Under a mower's deck, an opening 198 mm wide gives access to a belt, and this cover closes the part of it behind the blade's hub, keeping out clippings and stones. From the hub's axis the opening runs 258 mm to the rear, M6 nuts sit in the deck at 110 mm to each side, 20 and 230 mm back, and another cover comes up to 0.5 mm ahead of the axis. The 44 mm hub widens to an 80 mm flange 65 mm below the deck and turns at 3,000 rpm, the cover must come off downward with hub and blade in place, and we build 600 machines a year.

To come off with the hub in place, the cover must not surround it. Its front edge lies 0.5 mm behind the hub's axis and has a half-round notch of 25 mm radius, which leaves 3 mm round the hub. The plate is lowered 40 mm, slid back 35 mm to clear the hub's flange, and drops out past the blade, which is turned crosswise.

It is 240 mm wide and 278.5 mm long, so it laps the deck by 21 mm at the sides and rear. That puts the bolts on solid deck, 11 mm outside the opening and 10 mm from the cover's edge. Four 6.6 mm holes allow for the tolerance of the nuts.

A flat sheet of 2 mm S235 is enough, since it spans less than 200 mm and carries only what the blade throws at it. It is laser cut without a bend, so it lies close against the deck, and powder coated against wet grass. The rear corners are rounded by 21 mm.

The model, in CadQuery:

```python
"""Belt hatch. The hub's axis is at x = 0, y = -150; +y is the rear, and z = 0 is the underside."""

import cadquery as cq

SIDES = (-1, 1)
M6_CLEAR = 6.6
BLADE_Y = -150
BLADE_T = 4
BLADE_Z = 28
BLADE_STEP = 9
BELT_OPENING, HATCH_Y, HATCH_LAP, HATCH_T, HATCH_BOLT_X = (198, 370), -77, 21, 2, 110  # the belt is changed from below
HATCH_BOLT_Y, HATCH_GAP = (-240, -170, -130, 80), 1  # the hatch parts at the blade's hub
BELT_Z = 132
PULLEY_W = 20
BLADE_SEAT = BLADE_Z + BLADE_STEP + BLADE_T
BLADE_HUB = (44, 80, 10, BELT_Z - PULLEY_W / 2 - BLADE_SEAT)  # body, flange, its thickness, length
HATCH_SPOTS = [(side * HATCH_BOLT_X, y) for y in HATCH_BOLT_Y for side in SIDES]
way = 1

width, length = (size + 2 * HATCH_LAP for size in BELT_OPENING)

plate = (
    cq.Workplane("XY")
    .center(0, HATCH_Y)
    .rect(width, length)
    .extrude(HATCH_T)
    .edges("|Z")
    .fillet(HATCH_LAP)
    .faces(">Z")
    .workplane(origin=(0, 0, 0))
    .pushPoints(HATCH_SPOTS)
    .hole(M6_CLEAR)
    .faces(">Z")
    .workplane(origin=(0, BLADE_Y, 0))
    .hole(BLADE_HUB[0] + 6)
)
half = cq.Workplane("XY").box(2 * width, length, 10 * HATCH_T).translate(
    (0, BLADE_Y + way * (HATCH_GAP + length) / 2, 0)
)

result = plate.intersect(half)
```
